This part ends a drone's left stub wing and carries a plug-on pylon, with the outer wing beyond. Datum: the pylon's plane; depth inboard, y aft, z up.

- **Spar:** 10 mm carbon tube at y 263, z 0, ending 25.25 deep. The foam halves round it meet at z 0 as far aft as y 288; behind that their seam falls at 5°, to z -4.6 at y 341. This part fills a notch in them from y 223 to 352, 28.5 deep, flush with the wing's skin.
- **Pylon hub:** fills y 231.5 to 343, 22 deep. On the spar's axis its tunnel is 10.2 wide and 10.0 high at the plane, opening inboard at 0.6°, with catch faces 12.4 outboard. A 5.8 x 5.1 hole lies at y 326, z -5.4, and leads into the wing tube, whose 6 mm bore starts 17.8 deep and runs outboard.
- **Motor socket:** nose 34.6 x 6.8, flange 47 x 7.4, at y 295.5, z -3.6, put in from outboard and held by two 2.2 x 9.5 tapping screws 42.4 apart along y.
- **Wing:** 3 mm pins at (228, 1.5) and (346.8, -5); 3.8 x 1.5 snaps, barbed faces at (228, 8.4), (228, -5.4), (346.8, -10.4), catching 10 deep.

Loads: 15 N of lift 155 outboard; 4.9 N m of pylon torque. A hand parts it. 3,000 yearly.

Lift and torque both pass from pylon to spar here, so stiffness decides: glass-filled nylon, injection moulded as a channel with 1.4 mm walls bent round the hub.

The spar glues into a socket 20.75 mm deep. In line with it a square bar, 10.4 mm at its root, fills the tunnel. There, 15 x 177 = 2.7 N m on 167 mm³ gives 16 MPa. A slot forks the bar's outer part, so its two 0.6 mm barbs can spring; their 40 degree backs let a hand pull them free. The prongs are too limber for the lift, so the 13 mm of unslotted bar must take it as a couple of at least 200 N. That seat needs testing.

A pointed pin 63 mm behind the bar stops the pylon from turning, at 4.9 / 0.063 = 78 N.

Two fins reach 50 mm deep and are glued between the foam halves. The channel's ends are solid for 10 mm, which gives the wing's snaps an edge to catch.

The part in CadQuery (millimetres):

```python
"""Body rib left. Its depth is built along +x from the pylon's plane, then mirrored, so that inboard is -x in the result."""

import math
import cadquery as cq

LEADING_Y = 204.5                   # of the wing, in the pylon's plane
TRAILING_Y, TRAILING_Z = 380, -8
SEAM_KNEE_Y = 288                   # behind this the seam of the shells falls to the trailing edge
SEAM_SLOPE = TRAILING_Z / (TRAILING_Y - SEAM_KNEE_Y)
EDGE_THICKNESS = 3                  # blunt trailing edge
MEAN_LINE_SLOPE, REFLEX_AT = 0.16, 0.7      # at the nose; fraction of the chord, for trim at 17 m/s
CHINE_ROUND = 1.5                   # height of its rounding
BLEND = 2.4
WING_THICKNESS = 22
HUB_FRONT, HUB_REAR, HUB_HALF, HUB_CORNER = 231.5, 343, 22, 23
DRAFT = 1.5
RIB_DRAFT = 0.6
FULLNESS = 0.62                     # of a rounding: 0.55 is an ellipse
SCREW_LENGTH = 9.5
PILOT_D = 1.8
BOSS_D = 4.6
SADDLE_FRONT, SADDLE_REAR, SADDLE_HALF, SADDLE_CORNER = 223, 352, 28.5, 29
HUB_PLAY = 0.25
WEB = HUB_HALF + HUB_PLAY           # face of a rib's web
RIB_WALL = 1.4
SPAR_Y = 263
SPAR_D = 10
SPAR_END = WEB + 3
SPAR_SOCKET_END = 46
TUBE_PLAY = 0.15                    # round spar and wing tube, where they are glued
BAR = 10.4
BAR_REACH = 18
BAR_SLOT = 3.9
BAR_SLOT_ROOT = 9
BAR_TIP, BAR_TIP_LENGTH = (8, 8.8), 1.5
BAR_BARB_AT, BAR_BARB_WIDTH, BARB = 12.5, 5, 0.6
BAR_RELEASE = 40                    # angle of the barbs' backs: with its wing off, a pull of about 60 N frees a pylon
PLUG_Y = 295.5
PLUG_Z = -3.6
PLUG_PLAY = 0.3
SOCKET_NOSE = (34.6, 6.8)
PLUG_FLANGE, PLUG_FLANGE_AT, PLUG_SCREW_AT = (47, 7.4, 1.3), 2, 21.2
PLUG_SEAT, PLUG_BOSS = PLUG_FLANGE_AT + PLUG_FLANGE[2], PLUG_FLANGE_AT + SCREW_LENGTH + 0.5     # below the face of rib or hub
TUBE_Y = 326
TUBE_Z = -5.4
GUIDE_D = 5
GUIDE_TIP = 12
GUIDE_POINT = 2.5
FINS, FIN_THICKNESS, FIN_REACH = [(236, 254), (323, 341)], 1.8, 50          # of a body rib, in the seam of the shells
FRONT_LATCH_Y, REAR_LATCH_Y, LATCH_DEPTH = 228, 346.8, 10
LATCH_SLACK, LATCH_PLAY, LEAD_IN = 0.9, 0.3, 0.4        # along and across the chord; chamfer of a hole's mouth
LATCH_PINS = [(FRONT_LATCH_Y, 1.5), (REAR_LATCH_Y, -5)]
LATCH_PIN_D = 3
SNAPS = [(FRONT_LATCH_Y, 8.4, 1), (FRONT_LATCH_Y, -5.4, -1), (REAR_LATCH_Y, -10.4, -1)]     # y, z of the barbed face, and the way it looks
SNAP_WIDTH = 3.8
SNAP_THICKNESS = 1.5
SNAP_BARB = 0.8
PLUG_SCREWS = [(PLUG_Y + side * PLUG_SCREW_AT, PLUG_Z) for side in (1, -1)]


def slope(degrees):
    return math.tan(math.radians(degrees))


def seam_z(y):
    """Height of the seam between the body shells."""
    return max(y - SEAM_KNEE_Y, 0) * SEAM_SLOPE


def skin_z(y):
    """Upper and lower height of the wing in the pylon's plane: NACA four-digit thickness on a reflexed mean line, with a blunt trailing edge."""
    chord = TRAILING_Y - LEADING_Y
    u = (y - LEADING_Y) / chord
    half = 5 * WING_THICKNESS * (0.2969 * u ** 0.5 - 0.126 * u - 0.3516 * u ** 2 + 0.2843 * u ** 3 - 0.1036 * u ** 4) + EDGE_THICKNESS / 2 * u
    middle = MEAN_LINE_SLOPE * chord * u * (1 - u) * (1 - u / REFLEX_AT)
    lip = CHINE_ROUND * math.sqrt(1 - math.exp((LEADING_Y - y) / 3)) * (1 - u) ** 4
    blend = lambda height: (abs(height) ** BLEND + lip ** BLEND) ** (1 / BLEND)
    base = TRAILING_Z * u
    return base + blend(middle + half), base - blend(middle - half)


def peg(y, z, start, end, d, draft):
    """A round peg or hole along the span, d across at its start and widening by the draft toward its end."""
    length = abs(end - start)
    way = cq.Vector(math.copysign(1, end - start), 0, 0)
    return cq.Workplane(obj=cq.Solid.makeCone(d / 2, d / 2 + length * slope(draft), length, cq.Vector(start, y, z), way))


def pad(y, z, start, end, size, draft, lean=0.0):
    """The same with a rectangular section, which may lean along the chord."""
    grow = 2 * abs(end - start) * slope(draft)
    return (
        cq.Workplane(cq.Plane((start, y, z), (0, 1, lean), (1, 0, 0)))
        .rect(size[0], size[1])
        .workplane(offset=end - start)
        .rect(size[0] + grow, size[1] + grow)
        .loft(ruled=True)
    )


def bar_size(depth):
    """Across the forked bar, which tapers from the body rib's web to its tip."""
    return BAR - 2 * (WEB - depth) * slope(RIB_DRAFT)


def plug_pocket(start, end, size):
    """Round the body or the flange of the motor plug or its socket."""
    return pad(PLUG_Y, PLUG_Z, start, end, [side + PLUG_PLAY for side in size[:2]], RIB_DRAFT)


def plan_prism(front, rear, half, corner, reach=40):
    """One side of a hub's or saddle's outline in plan, through the whole wing and a little past the pylon's plane."""
    lean = slope(DRAFT) * half * FULLNESS
    return (
        cq.Workplane("XY", origin=(0, 0, -reach))
        .moveTo(0, front)
        .bezier([(half * FULLNESS, front + lean), (half, front + corner * (1 - FULLNESS)), (half, front + corner)], includeCurrent=True)
        .lineTo(half, rear - corner)
        .bezier([(half, rear - corner * (1 - FULLNESS)), (half * FULLNESS, rear - lean), (0, rear)], includeCurrent=True)
        .lineTo(-2, rear + 0.05)
        .lineTo(-2, front - 0.05)
        .close()
        .extrude(2 * reach)
    )


def hub_prism(grow):
    return plan_prism(HUB_FRONT - grow, HUB_REAR + grow, HUB_HALF + grow, HUB_CORNER + grow)


def rib_skin(start=0.0, wall=0.0):
    """The wing's section over the saddle, drawn out with draft; with wall, the room between a rib's flanges."""
    spots = [SADDLE_FRONT - 4 + k * (SADDLE_REAR - SADDLE_FRONT + 8) / 12 for k in range(13)]
    ends = []
    for depth in (start, SADDLE_HALF + 4):
        grow = depth * slope(RIB_DRAFT) - wall
        upper = [(y, skin_z(y)[0] + grow) for y in spots]
        lower = [(y, skin_z(y)[1] - grow) for y in spots]
        ends.append(
            cq.Workplane("YZ", origin=(depth, 0, 0))
            .spline(upper)
            .lineTo(*lower[-1])
            .spline(lower[-2::-1], includeCurrent=True)
            .close()
            .val()
        )
    return cq.Workplane(obj=cq.Solid.makeLoft(ends, True))


def barb(y, z, up, at, length, height, width, release):
    """A barb on a face at z that looks up or down: its back catches at the depth -at, and after a land it runs out in a lead-in."""
    crest = at + height / slope(release)
    ramp = [(-at + 0.5 / slope(release), z - up * 0.5), (-crest, z + up * height), (-crest - 0.3, z + up * (height - 0.03)),
            (-at - length, z - up * 0.2), (-at - length, z - up * 0.5)]
    return cq.Workplane("XZ", origin=(0, y + width / 2, 0)).polyline(ramp).close().extrude(width)


floor, boss, shoulder = WEB + PLUG_SEAT, WEB + PLUG_BOSS, BAR_TIP_LENGTH - BAR_REACH
root_limit = hub_prism(HUB_PLAY + RIB_WALL / 2)

# A channel bent round the hub, open toward the foam; its ends are solid to the latch's depth
part = (
    rib_skin()
    .intersect(plan_prism(SADDLE_FRONT, SADDLE_REAR, SADDLE_HALF, SADDLE_CORNER))
    .cut(hub_prism(HUB_PLAY))
    .cut(rib_skin(LATCH_DEPTH, RIB_WALL).cut(hub_prism(HUB_PLAY + RIB_WALL)))
)

# What a body rib has in the foam: the spar's socket, the boss of its guide pin, and two fins that are glued between the shells
roots = [
    peg(SPAR_Y, 0, SPAR_SOCKET_END, WEB + 0.5, SPAR_D + 3.2, RIB_DRAFT),
    peg(TUBE_Y, TUBE_Z, SADDLE_HALF - 2, 18, GUIDE_D + 1, RIB_DRAFT),
]
for front, rear in FINS:
    middle = (front + rear) / 2
    lean = (seam_z(rear) - seam_z(front)) / (rear - front)
    roots.append(pad(middle, seam_z(middle), 12, FIN_REACH, (rear - front, FIN_THICKNESS), -RIB_DRAFT, lean))
for root in roots:
    part = part.union(root.cut(root_limit))

# In line with the spar, the hollow bar with its two barbed and pointed prongs
part = part.union(pad(SPAR_Y, 0, WEB, shoulder, (BAR, BAR), -RIB_DRAFT))
bar_tip = (
    cq.Workplane("YZ", origin=(shoulder, SPAR_Y, 0))
    .rect(bar_size(shoulder), bar_size(shoulder))
    .workplane(offset=-BAR_TIP_LENGTH)
    .rect(*BAR_TIP)
    .loft(ruled=True)
)
part = part.union(bar_tip)
for up in (1, -1):
    part = part.union(barb(SPAR_Y, up * bar_size(-BAR_BARB_AT) / 2, up, BAR_BARB_AT, -shoulder - BAR_BARB_AT, BARB, BAR_BARB_WIDTH, BAR_RELEASE))

# Between the prongs, rounded at their roots
bar_slot = (
    pad(SPAR_Y, 0, BAR_SLOT_ROOT, -BAR_REACH - 1, (BAR + 2, BAR_SLOT), RIB_DRAFT)
    .faces(">X").edges(">Z or <Z").fillet(1.6)
)
part = part.cut(bar_slot)

# Seat of the motor socket, which goes in from outside, with its window and the bosses of its two screws
seat = pad(PLUG_Y - 1.2, PLUG_Z, floor + RIB_WALL, WEB + 0.5, (PLUG_FLANGE[0] + 5, PLUG_FLANGE[1] + 2.5), RIB_DRAFT)
part = part.union(seat.cut(root_limit))
for at in PLUG_SCREWS:
    part = part.union(peg(*at, boss, floor, BOSS_D, RIB_DRAFT))
# The motor socket's flange and its screw heads lie below the web's face
part = part.cut(plug_pocket(floor, WEB - 1, PLUG_FLANGE)).cut(plug_pocket(floor - 1, boss + 1, SOCKET_NOSE))
for at in PLUG_SCREWS:
    part = part.cut(peg(*at, floor - 0.1, boss + 0.1, PILOT_D - 0.05, RIB_DRAFT))
part = part.cut(peg(SPAR_Y, 0, SPAR_END, SPAR_SOCKET_END + 1, SPAR_D + TUBE_PLAY, RIB_DRAFT))
part = part.cut(peg(SPAR_Y, 0, BAR_SLOT_ROOT + 2, SPAR_END, 6.4, 1))

# The guide pin enters the pylon before the socket meets the plug, and shares the pylon's torque with the bar
pin_root, pin_shoulder = WEB + 1, GUIDE_TIP + GUIDE_POINT
neck = GUIDE_D - 2 * (pin_root - pin_shoulder) * slope(RIB_DRAFT)
part = part.union(
    peg(TUBE_Y, TUBE_Z, pin_root, pin_shoulder, GUIDE_D, -RIB_DRAFT)
    .union(peg(TUBE_Y, TUBE_Z, pin_shoulder, GUIDE_TIP, neck, -math.degrees(math.atan(neck / 3.5 / GUIDE_POINT))))
)
part = part.cut(peg(TUBE_Y, TUBE_Z, GUIDE_TIP + 6, SADDLE_HALF - 1.9, GUIDE_D - 2.6, 1))

# Slots for the wing's pins and snaps, each with a chamfered mouth
room = SNAP_THICKNESS + SNAP_BARB + 0.15
holes = [(y, z, (LATCH_PIN_D + LATCH_SLACK, LATCH_PIN_D + LATCH_PLAY)) for y, z in LATCH_PINS]
holes += [(y, z - up * room / 2, (SNAP_WIDTH + LATCH_SLACK, room)) for y, z, up in SNAPS]
for y, z, size in holes:
    part = part.cut(pad(y, z, -1, LATCH_DEPTH + 0.5, size, RIB_DRAFT))
    part = part.cut(pad(y, z, LEAD_IN, -0.1, [side - 0.1 for side in size], 45))

result = part.mirror("YZ")
```
